Two worms lie side by side in a crawler's hull, and one block carries both. Datum: midway between their axes, at their middle; x right, y forward, z up.

- Worm axes at x ±11.5. Bearings 19 mm across, from 13 to 19 mm in front of and behind the middle.
- Worm wheels below: 34 mm across, axis at z −21, from x 7 to 16 on each side.
- Hull ledge at z −11, with M3 threads at x ±19.5, y −23 and 3 mm dowels at x ±13, y −23, standing 3.1 mm high. The bay is 46 mm wide. Another motor ends at y −27.5.
- A motor plate closes the front at y 17.5. It centres on the front bearings and has M3 threads at x 0, z ±7. Two M3 screws of its own, at x ±19.8, y 21.8, hold it down on the ledge, and with it the block's front.

Each worm thrusts with up to 520 N, both the same way. The block also keeps grease in the well below it, which is 42 mm wide and runs from y −17.5 to 17.5. 150 a year.

Both worms share one piece, so their spacing and height come from one setting on the mill. Aluminium 6061-T6 is stiff enough and quick to cut.

The block is 45 x 43.5 x 22 mm. Both bores, 19.01 mm, are cut from the front, so front and rear bearings are in line. They end in a shoulder that takes the rearward thrust. Forward thrust goes to the motor plate: two M3 screws through the block tie it on, and 1,040 N stresses them by about 103 MPa.

The front bearings stand 1.5 mm out of the block, so the plate can centre on them and their height can be gauged.

Two windows of 11 x 30 mm let the wheels in from below, with 1 mm of room on each side. The rest of the underside closes the grease well. The walls beside and above the bores are thin, 1.5 mm.

CAD program (OpenSCAD, mm):

```openscad
// Drive block. Carries both worms. With its motor plate it shuts the chassis' worm well, which is packed with grease.

$fn = 96;
eps = 0.01;

SIDES = [-1, 1];
LEAD = 0.3;  // lead-in on bearing seats and dowel holes
SLIDE = 0.01;
DOWEL_SLIP = 3.1;
CLEAR_M3 = 3.4;
SINK_M3 = 6.2;  // counterbore
WORM_SEAT_D = 19;  // 719/8 bearing
JOURNAL_L = 6;
WORM_SHOULDER = 13;
BEARING_RELIEF_D = 16;
DRIVE_WORM_END = WORM_SHOULDER + JOURNAL_L;
WORM_X = 11.5;
BLOCK_H = 22;
BLOCK_PROUD = 1.5;
WINDOW = [11, 30];
WINDOW_R = 2.8;
WINDOW_FLOOR = 6;
TIE_HOLE = 3.6;
TIE_SINK = 5;
DRIVE_BLOCK_X = 22.5;
DRIVE_BLOCK_REAR = -26;
DRIVE_BLOCK_FRONT = DRIVE_WORM_END - BLOCK_PROUD;
DRIVE_FEET = [for (s = SIDES) [s * 19.5, -23]];
DRIVE_DOWELS = [for (s = SIDES) [s * 13, -23]];
DRIVE_TIES = [for (s = SIDES) [0, s * 7]];

length = DRIVE_BLOCK_FRONT - DRIVE_BLOCK_REAR;

// Goes down from z = 0, with an optional lead-in at the mouth.
module hole(d, depth, lead = 0) {
    translate([0, 0, -depth])
        cylinder(d = d, h = depth + eps);
    if (lead > 0)
        translate([0, 0, -lead])
            cylinder(r1 = d / 2, r2 = d / 2 + lead + eps, h = lead + eps);
}

module window_outline() {
    offset(r = WINDOW_R)
        square([WINDOW[0] - 2 * WINDOW_R, WINDOW[1] - 2 * WINDOW_R], center = true);
}

difference() {
    translate([-DRIVE_BLOCK_X, DRIVE_BLOCK_REAR, -BLOCK_H / 2])
        cube([2 * DRIVE_BLOCK_X, length, BLOCK_H]);

    for (s = SIDES) {
        translate([s * WORM_X, DRIVE_BLOCK_FRONT, 0])
            rotate([-90, 0, 0]) {
                hole(WORM_SEAT_D + SLIDE, DRIVE_BLOCK_FRONT + DRIVE_WORM_END, LEAD);
                hole(BEARING_RELIEF_D, DRIVE_BLOCK_FRONT + DRIVE_WORM_END + 0.5);
            }
        translate([s * WORM_X, 0, -WINDOW_FLOOR - BLOCK_H])
            linear_extrude(BLOCK_H)
                window_outline();
    }

    for (p = DRIVE_TIES)
        translate([p[0], DRIVE_BLOCK_REAR, p[1]])
            rotate([90, 0, 0]) {
                hole(TIE_HOLE, length + eps);
                hole(SINK_M3, TIE_SINK);
            }

    for (p = DRIVE_FEET)
        translate([p[0], p[1], BLOCK_H / 2])
            hole(CLEAR_M3, BLOCK_H + eps);

    for (p = DRIVE_DOWELS)
        translate([p[0], p[1], -BLOCK_H / 2])
            rotate([180, 0, 0])
                hole(DOWEL_SLIP, 4, LEAD);
}
```
